- Hinge-end wall of a transparent lid half.
- Datum: middle of its lower edge; y across, z up.
- Side skirts, 3 thick, inner faces at y ±47: each ends in a tongue 8 high, centred at z 7, with room 3 high above and below it. An M2.5 x 10 screw comes in through each tongue at z 7.
- Top panel, underside at z 14, 3 thick: notches 10.4 wide at y ±10, screw from above at y 0.
- All three nuts are held in this part: 5 across flats, 2 high.
- Hinge tape sticks to the outer face from z 0 to 7.5, over y ±41, and must lie flat.
- The lid swings up 8° in use and is folded right back by hand. It should come apart with a screwdriver.
- Two per machine: 2,000 a year.

The tape decides where the nuts can go. In 3 mm sheet a nut 5 across flats has its corners outward and stands 1.4 mm proud on each face, and the side screws sit at z 7, level with the tape's upper edge. I start each nut pocket 3.5 from the end. It is 2.2 wide, so it stops at y 41.3, just clear of the tape at 41.

The part is a strip of clear acrylic, 94 x 14, laser-cut with its joints. Each end has two short tabs, 2.8 high, above and below the side skirt's tongue, with 0.2 of play to it. They keep the corner from twisting while one screw pulls it together.

The top edge has room for two full tabs, 10 wide, with the third T-slot between them. Its pocket ends 0.8 above the tape.

The model, in CadQuery:

```python
"""End skirt, drawn flat: x is the brief's y, y is its z, and the origin is the middle of the strip, 7 above the brief's datum."""

import cadquery as cq

T = 3  # acrylic sheet
WIDTH = 100
HEIGHT = 58
TUB = 41  # height of the seam between tub and lid halves
SKIRT = HEIGHT - TUB - T
INSIDE = WIDTH - 2 * T
NUT = {2.5: (5, 2)}  # across flats, height
SCREW = 2.5
SCREW_HOLE = 2.7
PLAY = 0.2  # on each side of a tab, and in all for a nut in its pocket
TAB, TAB_PITCH = 10, 20
LEAD_IN = 0.5  # chamfer on the corners of every tab
TONGUE = 8  # of a side skirt, between the two short tabs of the end skirt
SLOT_DEPTH, NUT_DEPTH = 8.5, 3.5  # from the mating edge to the slot's end, and to the nut


def edge(side, across, up):
    """The middle of one side of a rectangle that is centred on the origin."""
    x, y, turn = {"top": (0, up / 2, 0), "left": (-across / 2, 0, 90), "bottom": (0, -up / 2, 180), "right": (across / 2, 0, -90)}[side]
    return cq.Location((x, y, 0), (0, 0, 1), turn)


def tabs(width=TAB, pitch=TAB_PITCH):
    return (
        cq.Workplane("XY")
        .rarray(pitch, 1, 2, 1)
        .rect(width, T, centered=(True, False))
        .extrude(T)
        .edges("|Z and >Y")
        .chamfer(LEAD_IN)
    )


def t_slot():
    flats, height = NUT[SCREW]
    slot = cq.Workplane("XY").center(0, -SLOT_DEPTH / 2).rect(SCREW_HOLE, SLOT_DEPTH).extrude(T)
    nut = (
        cq.Workplane("XY")
        .center(0, -NUT_DEPTH - (height + PLAY) / 2)
        .rect(flats + PLAY, height + PLAY)
        .extrude(T)
    )
    return slot.union(nut)


short = (SKIRT - TONGUE) / 2 - PLAY
skirt = cq.Workplane("XY").rect(INSIDE, SKIRT).extrude(T)
for side in ("left", "right"):
    skirt = skirt.union(tabs(short, SKIRT - short).val().moved(edge(side, INSIDE, SKIRT)))
skirt = skirt.union(tabs().val().moved(edge("top", INSIDE, SKIRT)))
for side in ("left", "top", "right"):
    skirt = skirt.cut(t_slot().val().moved(edge(side, INSIDE, SKIRT)))

result = skirt
```
